The pad frame of a glass gripper has four parallel rails that join its centre plate to two cross arms. This one lies nearest the middle. Datum: the rail's own middle, halfway along.

The cross arms' faces are 930 mm apart, and the rail is welded between them. All frame members are 50 mm deep. The centre plate is welded to the face toward the cabinet, and supports the rail to about 165 mm either side of the middle. Across the frame there is room for 45 mm.

Two M10 cap screws with 16 mm heads clamp rail, plate and a slewing ring together. They lie 99.5 mm either side of the middle and 5.2 mm toward the frame's centre, and are put in from the glass side. Only 3 mm of clamped thickness is allowed for in their length.

At worst the rail bends with 620 N m, square to the frame. It works outdoors and is painted. 80 a year.

A closed tube gives the most stiffness for its mass, and the rail needs no other shape. S355 tube of 40 x 50 x 3 mm is sawn to 930 mm. Bending across its 50 mm depth, 620 N m on about 6,500 mm³ makes some 95 MPa.

The two screws would crush a tube if they clamped it right through. Each therefore drops in through an 18 mm hole in the glass-side wall, and its head bears on the opposite wall alone, through an 11 mm hole. That wall is the 3 mm which the screw's length allows for, and it lies flat on the centre plate. These holes are drilled together with the plate after welding, so they line up.

Both ends are closed by the cross arms. A 5 mm hole halfway along one side lets welding gas out, and later any water.

The part in build123d (millimetres):

```python
"""Inner rail. Two of the slewing ring's screws go in through its back wall and clamp its front wall."""

import math
from build123d import *

CLEAR = {3: 3.4, 4: 4.5, 5: 5.5, 6: 6.6, 8: 9, 10: 11, 12: 13.5, 16: 17}
VENT = 5  # lets welding gas and water out of closed tubes
DEPTH = 50  # of all frame tubes
ARM_W = 25
ARM_SLOT = 20
ARM_SPAN = 2 * ARM_W + ARM_SLOT
CROSS_U = 500
RAIL_V, RAIL_W, RAIL_WALL, RAIL_SLOT = 205, 40, 3, 15
RAIL_L = 2 * CROSS_U - ARM_SPAN
RAIL_OFFSET = (RAIL_W + RAIL_SLOT) / 2
SINK_D = 18
OUTER_PCD = 398
RAIL_ANGLES = [60, 120, 240, 300]  # through the inner rails too
LEFT = (-1, 0, 0)
FRONT = (0, -1, 0)
BACK = (0, 1, 0)
CUT = Mode.SUBTRACT
ON_FLOOR = (Align.CENTER, Align.CENTER, Align.MIN)


def polar(r, angle):
    return r * math.cos(math.radians(angle)), r * math.sin(math.radians(angle))


def rod(d, start, way, length, mode=Mode.ADD):
    with Locations(Plane(start, z_dir=way)):
        Cylinder(d / 2, length, align=ON_FLOOR, mode=mode)


def box_section(w, h, wall):
    with BuildSketch() as section:
        RectangleRounded(w, h, 2 * wall)
        RectangleRounded(w - 2 * wall, h - 2 * wall, wall, mode=CUT)
    return section.sketch


RAIL_SCREWS = [(v - RAIL_V + RAIL_OFFSET, u) for u, v in (polar(OUTER_PCD / 2, a) for a in RAIL_ANGLES[:2])]

with BuildPart() as p:
    extrude(box_section(RAIL_W, DEPTH, RAIL_WALL), RAIL_L / 2, both=True)
    rod(VENT, (RAIL_W / 2, 0, 0), LEFT, RAIL_WALL, CUT)
    for x, z in RAIL_SCREWS:
        rod(CLEAR[10], (x, -DEPTH / 2, z), BACK, RAIL_WALL, CUT)
        rod(SINK_D, (x, DEPTH / 2, z), FRONT, RAIL_WALL + 1, CUT)

result = p.part
```
